- Connects two neighbouring coils of a motor winding in series.
- Datum: the motor's axis. The coils' tails are bare round wires of 1.5 mm, parallel to the axis, at a radius of 74.7 mm and 30° apart.
- The link lies in an insulating ring, between radii of 71 and 78; other conductors run further in. The tails stand 1.6 mm above the floor it lies on.
- Soldered to both tails from above.
- 11 A continuous, 42 A in short peaks, at about 130 °C.
- 60,000 a year.

The link should never run hotter than the wire it joins, whose section is 1.77 mm². Copper strip 0.8 thick and 3.2 wide gives 2.56 mm². The narrowest place is beside the holes: two bridges of 1.35 x 0.8, together 2.16 mm², still more than the wire.

It is pierced and blanked flat in one stroke, with no bends. The body is an arc at the tails' own radius, so it keeps between 72.5 and 76.9 and clears the conductors further in. A straight bar would cut inside the arc.

Holes of 1.7 leave 0.2 for the wire and for solder to flow. Eyes of 4.4 round them give the solder a land. With 0.8 of thickness, 0.8 of each tail stands proud for the fillet. The link is symmetrical and fits either face up.

CAD program (CadQuery, mm):

```python
"""Coil link."""

import math
import cadquery as cq

TEETH = 12
TOOTH_STEP = 360 / TEETH
START_TAIL = cq.Vector(74.6, -3.5)
LINK_T = 0.8
LINK_W = 3.2
EYE_D = 4.4
LINK_HOLE = 1.7


def polar(r, angle):
    return r * math.cos(math.radians(angle)), r * math.sin(math.radians(angle))


r = START_TAIL.Length
r_in, r_out = r - LINK_W / 2, r + LINK_W / 2
eyes = [polar(r, tooth * TOOTH_STEP) for tooth in (0, 1)]

result = (
    cq.Workplane("XY")
    .moveTo(*polar(r_in, 0))
    .lineTo(*polar(r_out, 0))
    .threePointArc(polar(r_out, TOOTH_STEP / 2), polar(r_out, TOOTH_STEP))
    .lineTo(*polar(r_in, TOOTH_STEP))
    .threePointArc(polar(r_in, TOOTH_STEP / 2), polar(r_in, 0))
    .close()
    .extrude(LINK_T)
    .pushPoints(eyes)
    .circle(EYE_D / 2)
    .extrude(LINK_T)
    .pushPoints(eyes)
    .circle(LINK_HOLE / 2)
    .cutBlind(LINK_T)
)
```
